- The turbo pump of a pumping station stands on four legs, each bolted down through a steel channel beam. This part fills the beam under one leg, so that both flanges share the leg's load.
- Beam: 60 high, 40 deep, 5 thick, with its web upright, like a C. The flanges' inner faces are 50 apart.
- Datum is the leg's axis. It crosses both flanges in 13.5 holes; the web's inner face lies 17 away, and the flanges' free edge 18 away on the other side.
- An M12 bolt runs up through both flanges into the leg, a hexagon 27 across flats that stands on the upper flange.
- Worst case: the rotor seizes at full speed. The leg then pries with 225 N m on the beam and pulls its bolt with 17 kN, once.
- Dry workshop. Four per station, 160 a year.

The bolt clamps across a hollow beam. With nothing between the flanges it would draw them together, and the 5 mm upper flange would take the prying alone. A plain steel sleeve, 50 long, fills the gap and is welded to both.

It is a slice of S235 round bar, drilled through: it welds readily to the steel beam and needs no tooling for 160 a year.

The outside is 28, just over the leg's 27 flats, so the edge on which a prying leg bears has metal under it. That leaves 3 to the web and 4 to the flanges' edge.

The bore is 14 against 13.5 in the flanges, so a boss welded 0.25 off centre still doesn't narrow the bolt's way.

If the sleeve took the whole moment, it would see 225 N m/2,020 mm³ = 111 MPa. The bolt's pull adds 17 kN/462 mm² = 37 MPa. Together they stay well under the 225 at which S235 bar of this thickness yields.

The part in FreeCAD (millimetres):

```python
"""Leg boss. Welded between a bearer's flanges, so that both take the moment of a pump leg."""

import FreeCAD as App
import Part
from FreeCAD import Vector

SILL_H, SILL_WALL = 60, 5
LEG_BOSS_D = 28

bore = 14
outside = LEG_BOSS_D
length = SILL_H - 2 * SILL_WALL

result = Part.makeCylinder(outside / 2, length).cut(Part.makeCylinder(bore / 2, length))
Part.show(result)
```
